This is the straight link between elbow and wrist of a light robot arm. Take the elbow end as datum.
- Two octagonal spigots, 41.3 across and 18 long, enter its ends and are bonded with 0.15 of epoxy all round. Their shoulders are 154 apart. The wrist's is an octagon 44 across, and the outside should run on flush there; the elbow's is a flat face, 68 wide and 46 high.
- Each spigot has an M3 thread in its left and right side, 9 from the shoulder, to hold the joint while it cures.
- Two leads, 5 and 3 mm thick, run inside with some slack. A technician must be able to draw and lay them by hand from either side.
- The arm's own weight and a payload bend it up and down with 15 N m.
- Every gram here loads the shoulder.
- 200 a year.

The wrist's shoulder of 44 and spigots of 41.3 with their glue leave exactly 1.2 mm for the wall. An octagonal extrusion in 6063 gives that section directly, so the piece is sawn to 154 mm, slotted and drilled. It weighs about 70 g.

The wall is ample for strength: 15,000 x 22 / 51,000 = 6.5 MPa.

For the leads there is a slot in each side, 110 long and 12 wide with round ends. The slots lie at mid-height, where up-and-down bending leaves the wall almost unstressed, so they take less than 1 % off the second moment. They do cost stiffness in twist, so closed rings of 21 and 23 mm remain at the ends. These also cover the spigots fully, and no glue area is lost.

Four 3.4 mm holes, 9 mm from the ends, take the screws that hold the bond.

CAD program (build123d, mm):

```python
"""Forearm tube. With a slot in each side, through which the leads are drawn and laid."""

import math
from dataclasses import dataclass, replace
from build123d import *

UPPER_ARM = 264
FOREARM = (245, 60)
TUBE = 44
TUBE_CORNER = 8
TUBE_T = 1.2
SPIGOT_L = 18
NECK_END = 66
FOREARM_COVER_X = 76
FOREARM_SLOT = (110, 12)
ELBOW_FRONT = 25
TUBE_LENGTHS = {"Arm tube": UPPER_ARM - 2 * NECK_END, "Forearm tube": FOREARM[0] - NECK_END - ELBOW_FRONT}
CUT = Mode.SUBTRACT
X = Vector(1, 0, 0)
Y = Vector(0, 1, 0)
SIDES = (1, -1)
PITCHES = {2.5: 0.45, 3: 0.5, 4: 0.7, 5: 0.8, 6: 1.0}
CLEARANCES = {2.5: 2.9, 2.9: 3.4, 3: 3.4, 4: 4.5, 5: 5.5, 6: 6.6}
CAP_HEADS = {2.5: 4.5, 3: 5.5, 4: 7, 5: 8.5, 6: 10}


def outline(corners, plane=Plane.XY):
    """A face through corners (u, v), or (u, v, radius) where they are rounded."""
    turning = sum(a[0] * b[1] - a[1] * b[0] for a, b in zip(corners, [*corners[1:], corners[0]]))
    with BuildSketch(plane) as sketch:
        Polygon(*[c[:2] for c in (corners if turning > 0 else corners[::-1])], align=None)
        for c in corners:
            if len(c) > 2 and c[2]:
                fillet(sketch.vertices().sort_by_distance(c[:2])[0], c[2])
    return sketch.sketch


def stadium(length, width, plane):
    with BuildSketch(plane) as sketch:
        SlotOverall(length, width)
    return sketch.sketch


def octagon(across, corner):
    a, b = across / 2, across / 2 - corner
    return [(a, -b), (a, b), (b, a), (-b, a), (-a, b), (-a, -b), (-b, -a), (b, -a)]


def inset(corners, walls):
    """The corners of an anticlockwise outline, each side moved in by its wall."""
    walls, lines, moved = walls if isinstance(walls, list) else [walls] * len(corners), [], []
    for a, b, wall in zip(corners, corners[1:] + corners[:1], walls):
        n = Vector(a[1] - b[1], b[0] - a[0]).normalized()
        lines.append((n.X, n.Y, n.X * a[0] + n.Y * a[1] + wall))
    for c, (a, b, e), (p, q, f), wall in zip(corners, lines[-1:] + lines, lines, walls):
        turn = a * q - b * p
        moved.append(((e * q - b * f) / turn, (a * f - e * p) / turn, c[2] - wall * math.copysign(1, turn) if len(c) > 2 and c[2] else 0))
    return moved


def facing(origin, normal, x=None):
    return Plane(origin, x_dir=x, z_dir=normal).location


def rod(diameter, z0, z1, places=(Location(),), mode=Mode.ADD):
    with Locations(*[at * Pos(0, 0, (z0 + z1) / 2) for at in places]):
        Cylinder(diameter / 2, abs(z1 - z0), mode=mode)


@dataclass
class Screws:
    """A set of like screws: grip is what they clamp, way points out of the work, points lie under the heads.

    Button heads are bought with a nylon patch, which keeps them from working loose.
    """
    head: str
    d: float
    length: float
    grip: float
    way: Vector
    points: list

    @property
    def name(self):
        size = f"{self.d:g}x{self.length:g}"
        lock = "nylon patch" if self.head == "Button" else "thread lock"
        return f"Tapping screw {size}" if self.head == "Tapping" else f"{self.head} screw M{size} with {lock}"

    @property
    def places(self):
        return [facing(p, self.way) for p in self.points]

    @property
    def depth(self):
        return self.length + math.ceil(7 * PITCHES.get(self.d, 0.5)) / 2

    def at(self, place):
        return replace(self, way=(place * Pos(self.way)).position - place.position, points=[(place * Pos(p)).position for p in self.points])

    def threads(self, place=Location()):
        """The tapped holes, as a bought part lists them."""
        moved = self.at(place)
        return [{"male": False, "d": self.d, "pitch": PITCHES[self.d], "from": Vector(p) - moved.way * self.grip, "to": Vector(p) - moved.way * self.depth} for p in moved.points]


def clear(screws, counterbore=0.0):
    """Clearance holes, countersunk or counterbored for the heads."""
    r, head = CLEARANCES[screws.d] / 2, 1.12 * screws.d + 0.05
    rod(2 * r, -screws.grip, 0, screws.places, CUT)
    if screws.head == "Countersunk":
        with Locations(*screws.places):
            Cone(r, head, head - r, align=(Align.CENTER, Align.CENTER, Align.MAX), mode=CUT)
    if counterbore:
        rod(CAP_HEADS.get(screws.d, 5.5) + 0.7, 0, counterbore, screws.places, CUT)


TUBE_SCREWS = [Screws("Button", 3, 5, TUBE_T, Y * s, [(SPIGOT_L / 2, TUBE / 2 * s, 0)]) for s in SIDES]
FOREARM_COVERS = [facing((FOREARM_COVER_X, TUBE / 2 * s, 0), Y * s, X) for s in SIDES]
TURNED_OVER = Rot(0, 180, 0)


def tube_ends(piece):
    return [Location(), Pos(TUBE_LENGTHS[piece], 0, 0) * TURNED_OVER]


def make_arm_tube(piece="Arm tube"):
    section = octagon(TUBE, TUBE_CORNER)
    with BuildPart() as part:
        extrude(outline(section, Plane.YZ), TUBE_LENGTHS[piece])
        extrude(outline(inset(section, TUBE_T), Plane.YZ), TUBE_LENGTHS[piece], mode=CUT)
        for screws in TUBE_SCREWS:
            for at in tube_ends(piece):
                clear(screws.at(at))
    return part.part


def forearm_slot():
    return stadium(*FOREARM_SLOT, Plane(FOREARM_COVERS[0]))


with BuildPart() as part:
    add(make_arm_tube("Forearm tube"))
    extrude(forearm_slot(), -TUBE, mode=CUT)

result = part.part
```
